A robot must turn half a circle each way from straight ahead, yet meet a hard stop just beyond. That calls for a lever on the base which the passing dog tips from one side to the other.

Datum is the pivot, on a flat upright face; u sideways, v up, w out from the face. The pivot bush is 15.9 mm in diameter and 21 long, with a 20 mm washer over it. Two square crush tubes, 20 mm a side, lie against the face at v 101. Their free ends are at u ±42.9, and each folds at 52 kN.

The dog travels along u. It is 24 mm wide, with its underside at v 116, and spans w 6 to 36. It must stop about 7 mm past centre, from either side. The base's foot is at v −34.

The lever lies open to shop dust. Make 1,000 a year.

The lever is a flat profile, so it is laser-cut from S355 plate, drilled for the bush and blackened. It is 20 mm thick, as wide as the tubes, and has 1 mm of end play on its bush, so the plate can be used as rolled.

At rest it leans 15° onto one tube. The dog pushes it over to the other. Its shoulders and head slope by the same 15°, so each has a flat, upright face to meet at the moment of the blow. The tube meets its face squarely. The dog needs a bevel to do so: with the lever leaning, the head's face begins at v 118, and the dog reaches down to 116. Left sharp, its lower edge strikes the slope below the neck about 1 mm too early, which bruises the edge and wedges the lever down on its pivot. The neck can't be set lower instead, as the head would then foul the top of the tube, at v 111. So the designer of the turning head, which carries the dog, is asked for a 3 mm bevel on the dog's two lower edges that face along u, before the parts are made. The dog's upright faces then begin at v 119.

With that bevel, the dog bears on the flat, about 123 mm above the pivot. A tube folding at 52 kN therefore loads it with 52 × 101 / 123 = 43 kN, and the pivot takes only the remaining 9 kN.

Bending is worst at the tube's middle: 43 kN × 22 mm = 0.95 kN m. The lever is about 30 mm wide there, which gives some 310 MPa, below the plate's yield of 345. Below that it is 38 mm wide, and the neck under the head is 25.

The part in build123d (millimetres):

```python
"""Turn stop."""

import math
from dataclasses import dataclass
from functools import cache
from build123d import *

@dataclass
class Holes:
    """A pattern of drilled holes in the plane `on`, whose z points out of the metal."""
    name: str
    on: Plane
    spots: list
    d: float
    depth: float
    tapped: bool = False
    through: bool = False
    sink: tuple = None  # counterbore: diameter, depth
    reamed: bool = False
    fine: float = 0  # pitch, if it is not the coarse one
    flat: bool = False  # flat-bottomed
    cone: float = 0  # diameter of a 90 degree countersink
    point: float = 140  # the drill's angle
    passage: float = 0  # the tap drill goes on to this depth

    @property
    def pitch(self):
        return self.fine or PITCH[self.d]

    @property
    def drill(self):
        return round(self.d - self.pitch, 2) if self.tapped else self.d - 0.2 * self.reamed

    @property
    def drill_depth(self):
        return self.passage or self.depth + (0 if self.through else 2 * self.pitch if self.tapped else self.reamed)


def top(z, x=0, y=0):
    return Plane((x, y, z), (1, 0, 0), (0, 0, 1))


PITCH = {3: 0.5, 4: 0.7, 5: 0.8, 6: 1.0, 8: 1.25, 10: 1.5, 12: 1.75}
CENTRE = [(0, 0)]
LEAD_IN = 0.5
TURN_STOP_T = 20
TURN_STOP_SWING = 15
TURN_STOP_W, TURN_STOP_NECK, TURN_STOP_TOP, TURN_STOP_BORE = 38, (12.5, 119), 129, 16  # the neck's half width and height
TURN_STOP_HOLE = Holes("pivot", top(TURN_STOP_T), CENTRE, TURN_STOP_BORE, TURN_STOP_T, through=True)


def outline(points, on=Plane.XY):
    """A face through the corners (u, v) or (u, v, radius)."""
    with BuildSketch() as sketch:
        with BuildLine():
            Polyline(*[p[:2] for p in points], close=True)
        make_face()
        for u, v, radius in (p for p in points if len(p) > 2 and p[2]):
            fillet(sketch.vertices().sort_by_distance((u, v, 0))[0], radius)
    face = sketch.sketch.face()
    return on * (face if face.normal_at().Z > 0 else -face)


def patch(size, on=Plane.XY, at=(0, 0)):
    """A round face of that diameter, or a rectangle (width, length, corner radius)."""
    with BuildSketch() as sketch:
        with Locations(at):
            if not isinstance(size, tuple):
                Circle(size / 2)
            elif size[2] == size[1] / 2:
                SlotOverall(*size[:2])
            else:
                RectangleRounded(*size)
    return on * sketch.sketch.face()


def spin(profile, on=Plane.XY, mode=Mode.ADD):
    """Revolves the corners (radius, height, rounding) about the plane's z."""
    return revolve(outline(profile, Plane(on.origin, on.x_dir, -on.y_dir)), Axis(on.origin, on.z_dir), mode=mode)


def cutter(feature):
    """What one hole or pocket takes away, about its own z."""
    with BuildPart() as tool:
        if isinstance(feature, Holes):
            r, core, depth = feature.d / 2, feature.drill / 2, feature.drill_depth
            mouth = [(feature.sink[0] / 2, 0), (feature.sink[0] / 2, -feature.sink[1]), (r, -feature.sink[1])] if feature.sink else [(r, 0)]
            mouth = [(feature.cone / 2, 0), (r, r - feature.cone / 2)] if feature.cone else mouth
            point = 0 if feature.flat else core * math.tan(math.radians(90 - feature.point / 2))
            pilot = [(core, -feature.depth), (core, -depth)] if depth > feature.depth else []
            end = [(r, -depth - 0.5), (0, -depth - 0.5)] if feature.through else [(r, -feature.depth), *pilot, (0, -depth - point)]
            spin([(0, 0), *mouth, *end])
        elif feature.fit:
            r, h = feature.size / 2, feature.height
            spin([(0, 0), (r, 0), (r, h - LEAD_IN), (r + LEAD_IN, h), (0, h)])
        else:
            extrude(patch(feature.size), feature.height)
    return tool.part


def places(holes, lift=0):
    """A location at the mouth of each hole, z outward."""
    return [holes.on.location * Pos(u, v, lift) for u, v in holes.spots]


def machine(*features):
    """Cuts pockets and holes into the piece that is being built."""
    for feature in features:
        tool = cutter(feature)
        with Locations(*(places(feature) if isinstance(feature, Holes) else [feature.floor.location])):
            add(tool, mode=Mode.SUBTRACT)


def mirrored(side):
    return side + [(-u, v, r) for u, v, r in side[::-1]]


def plate(blank, thickness, *taps):
    with BuildPart() as piece:
        extrude(blank, thickness, dir=(0, 0, 1))
        machine(*taps)
    return piece.part


def turn_stop_blank():
    """Head and shoulders lean by the lever's swing, so that the crush tube and the dog, whose lower edges need a 3 mm bevel, meet them flat."""
    (neck, v), half, slope = TURN_STOP_NECK, TURN_STOP_W / 2, math.tan(math.radians(TURN_STOP_SWING))
    return outline(mirrored([(half, 2 - half, 16), (half, v - (half - neck) / slope, 20), (neck, v, 6), (neck + (TURN_STOP_TOP - v) * slope, TURN_STOP_TOP, 1)]))


@cache
def make_turn_stop():
    return plate(turn_stop_blank(), TURN_STOP_T, TURN_STOP_HOLE)


result = make_turn_stop()
```
